At each end of a height-adjustable bench two bars cross on a pivot and keep the seat level as it rises; this is the one that must pass over the other, a flat steel bar 2.5 mm thick and 28 mm wide at the crossing. Pivots lie at its middle and 93 mm to each side, as 8 mm pins with 6 mm tails that are fixed in this bar, and its end pivots must run in the same plane as the flat bar's. The angle between the bars opens from 27 to 91 degrees, a sitter on the front edge bends the bar at the crossing by 59 N m, or an estimated 85 N m at a front corner, and 40,000 are needed a year.

Bending peaks at the crossing and falls to nothing at the end pivots, so the bar is 28 mm wide in the middle and tapers towards 18 mm at rounded tips. In 2.5 mm sheet with a 6.1 mm hole the middle has a section modulus of 323 mm³: 59 N m gives 183 MPa and 85 N m about 263. That calls for S355, and a progressive die suits the quantity.

To pass the flat bar the middle steps out by 2.65 mm, the sheet's thickness plus 0.15 mm of play. The ends stay in the flat bar's plane, so all end pivots can be alike.

The steps begin 64 mm from the middle. At the smallest angle, 27 degrees, even two bars of the full 28 mm width would overlap only as far as 59 mm, so the steps clear the flat bar. Three 6.1 mm holes take the pins' tails, which are upset in them. Zinc plating protects the bar.

CAD program (OpenSCAD, mm):

```openscad
// Cranked bar. Its middle steps over the flat bar.

$fn = 96;

SIDE_PLAY = 0.3;
SHEET_T = 2.5;
BAR_L = 186;
// widest at the crossing, where a sitter on the front edge bends it most
BAR_W = 28;
BAR_MID = 26;
BAR_TIP = 18;
BAR_TIP_R = 8;
BAR_END = (BAR_L + BAR_TIP) / 2 + 1;
JOGGLE_AT = 64;
JOGGLE_ANGLE = 20;
JOGGLE_R = 4;
TAIL_HOLE = 6.1;
JOGGLE = SHEET_T + SIDE_PLAY / 2;
MID = SHEET_T / 2;
BAR_HALF = [
    [JOGGLE_AT, MID],
    [JOGGLE_AT + JOGGLE / tan(JOGGLE_ANGLE), MID - JOGGLE],
    [BAR_L / 2 + BAR_W, MID - JOGGLE]
];
BEND_STEPS = 8;

function reversed(points) = [for (i = [len(points) - 1 : -1 : 0]) points[i]];
function mirrored(points) = [for (p = points) [-p[0], p[1]]];

// The middle line, moved up by shift, with a bend down and a bend back to level.
// The radius is that of the middle line.
function bent_line(half, shift, angle, radius) =
    let (
        tangent = radius * tan(angle / 2),
        arc = [for (i = [0 : BEND_STEPS]) let (a = angle * i / BEND_STEPS) [sin(a), cos(a)]]
    )
    concat(
        [for (p = arc) half[0] + [-tangent, -radius] + (radius + shift) * p],
        [for (p = reversed(arc)) half[1] + [tangent, radius] - (radius - shift) * p],
        [half[2] + [0, shift]]
    );

// A strip, wide along x, that follows a middle line in y and z.
module bent(half, width, thickness, angle, radius) {
    upper = bent_line(half, thickness / 2, angle, radius + thickness / 2);
    lower = bent_line(half, -thickness / 2, angle, radius + thickness / 2);
    rotate([90, 0, 90])
        linear_extrude(width, center = true)
            polygon(concat(upper, reversed(lower), mirrored(lower), reversed(mirrored(upper))));
}

module bar_outline(height) {
    half = [
        [BAR_TIP / 2, -BAR_END],
        [BAR_W / 2, -BAR_MID / 2],
        [BAR_W / 2, BAR_MID / 2],
        [BAR_TIP / 2, BAR_END]
    ];
    linear_extrude(2 * height, center = true)
        hull() {
            // round tips
            offset(r = BAR_TIP_R)
                offset(delta = -BAR_TIP_R)
                    polygon(concat(half, -half));
            // sharp corners at the middle
            square([BAR_W, BAR_MID], center = true);
        }
}

module holes() {
    for (y = [-BAR_L / 2, 0, BAR_L / 2])
        translate([0, y, 0])
            cylinder(h = 4 * SHEET_T, d = TAIL_HOLE, center = true);
}

difference() {
    intersection() {
        bent(BAR_HALF, 2 * BAR_W, SHEET_T, JOGGLE_ANGLE, JOGGLE_R);
        bar_outline(2 * SHEET_T);
    }
    holes();
}
```
